- A fixed pin on which the intermediate gear shaft of a skate's drive turns, at up to 34 rpm.
- Datum: inner face of the inner plate; distances run outwards.
- Inner plate: 0 to 10 mm, bore 20 H7. Outer plate: 170 to 180 mm, bore 35 H7. The pin goes in from outside.
- Gear shaft with its washers: 62 mm long, starting at 10 mm; it needs about 0.3 mm of end float. Its two needle bearings, for a 30 mm journal, sit at 13.5 to 37.5 and 44.5 to 68.5 mm. The outer washer's bore is 32 mm.
- Tyres turn on both sides from 77 to 167 mm, 19.5 mm from the pin's axis.
- The gear case's wall, at 73 to 75 mm, has a 35.8 mm hole for the pin.
- An M5 set screw in the outer plate points up at the pin at 175 mm.
- Tooth forces at worst: 16 kN at 22.5 mm and 23 kN at 61.5 mm, the same way.
- 600 a year.

The pin spans 170 mm between plate middles, and both tooth forces bend it. The outer plate takes (16 x 17.5 + 23 x 56.5) / 170 = 9.3 kN, which gives 9.3 x 113.5 = 1,060 N m at the second mesh. In the 30 mm journal that is 400 MPa, within reach of 42CrMo4. The journal is induction hardened for the needles.

From 72.3 mm outwards the pin is 35 mm thick and fills the outer bore. It passes the tyres with 2 mm to spare. The step there and the one at the 20 mm nose leave 62.3 mm for the gear shaft, hence 0.3 mm of float. A sharp corner at the loaded step would raise the stress, so it has a 1 mm fillet, ground in one plunge with journal and shoulder.

A dimple 7 mm wide and 2.5 mm deep takes the set screw. The 21 mm hexagon outside turns the pin until the dimple stands over it.

CAD program (build123d, mm):

```python
"""Lay pin. Its two shoulders set the end float of the quill, the gear shaft that turns on it. The hexagon turns it until its dimple stands over the set screw."""

from build123d import *

PLATE = 10
HALF_W = 285
SIDE_X = HALF_W - PLATE
MOTOR_PLATE_X = 105
PAN_T = 2
WHEEL_W = 90
WHEEL_GAP, CASE_GAP, GEAR_GAP = 3, 2, 1.5  # wheel to side plate, wheel to gear case, and gears to their walls
WHEEL_X = SIDE_X - WHEEL_GAP - WHEEL_W
WHEEL_FACE = 20
LAY_HEAD_D = 35
LAY_HEX = 21
HEX_H = 8
SHAFT_PLAY = 0.03
LAY_L = HALF_W - MOTOR_PLATE_X
LAY_D, LAY_NOSE_D, LAY_FILLET = 30, 20, 1  # for a side's whole torque on one wheel
DIMPLE_D = 7
DIMPLE_DEPTH = 2.5
GEAR_L = WHEEL_FACE + GEAR_GAP + PAN_T + CASE_GAP
WASHER_T = 3
QUILL_WASHER_SEAT = 2.5
QUILL_X = MOTOR_PLATE_X + PLATE + WASHER_T
QUILL_L = WHEEL_X - GEAR_L + WHEEL_FACE - QUILL_X
END_FLOAT = 0.3
LAY_SHOULDER = QUILL_X + QUILL_L - QUILL_WASHER_SEAT + WASHER_T + END_FLOAT - MOTOR_PLATE_X
UP = (Align.CENTER, Align.CENTER, Align.MIN)
CUT = Mode.SUBTRACT


def rod(d, z0, z1, at=(0, 0), mode=Mode.ADD):
    """A round boss, or a bore, from z0 to z1."""
    with Locations((*at, z0)):
        Cylinder(d / 2, z1 - z0, align=UP, mode=mode)


def rims(part, *wanted):
    """The round edges with the given (diameter, z)."""
    return [e for e in part.edges().filter_by(GeomType.CIRCLE) if any(abs(2 * e.radius - d) < 1e-3 and abs(e.arc_center.Z - z) < 1e-3 for d, z in wanted)]


def hexagon(flats, z, corner=0.0):
    with BuildSketch(Plane.XY.offset(z), mode=Mode.PRIVATE) as s:
        RegularPolygon(flats / 2, 6, major_radius=False, rotation=30)
        if corner:
            fillet(s.vertices(), corner)
    return s.sketch


with BuildPart() as p:
    rod(LAY_NOSE_D - SHAFT_PLAY, 0, PLATE)
    rod(LAY_D - SHAFT_PLAY, PLATE, LAY_SHOULDER)
    rod(LAY_HEAD_D - SHAFT_PLAY, LAY_SHOULDER, LAY_L)
    chamfer(rims(p, (LAY_NOSE_D - SHAFT_PLAY, 0), (LAY_D - SHAFT_PLAY, PLATE)), 1)
    chamfer(rims(p, (LAY_HEAD_D - SHAFT_PLAY, LAY_SHOULDER)), 0.5)
    fillet(rims(p, (LAY_D - SHAFT_PLAY, LAY_SHOULDER)), LAY_FILLET)
    extrude(hexagon(LAY_HEX, LAY_L), HEX_H)
    with Locations(Location((0, DIMPLE_DEPTH - LAY_HEAD_D / 2, LAY_L - PLATE / 2), (90, 0, 0))):
        Cylinder(DIMPLE_D / 2, DIMPLE_DEPTH + 1, align=UP, mode=CUT)

result = p.part
```
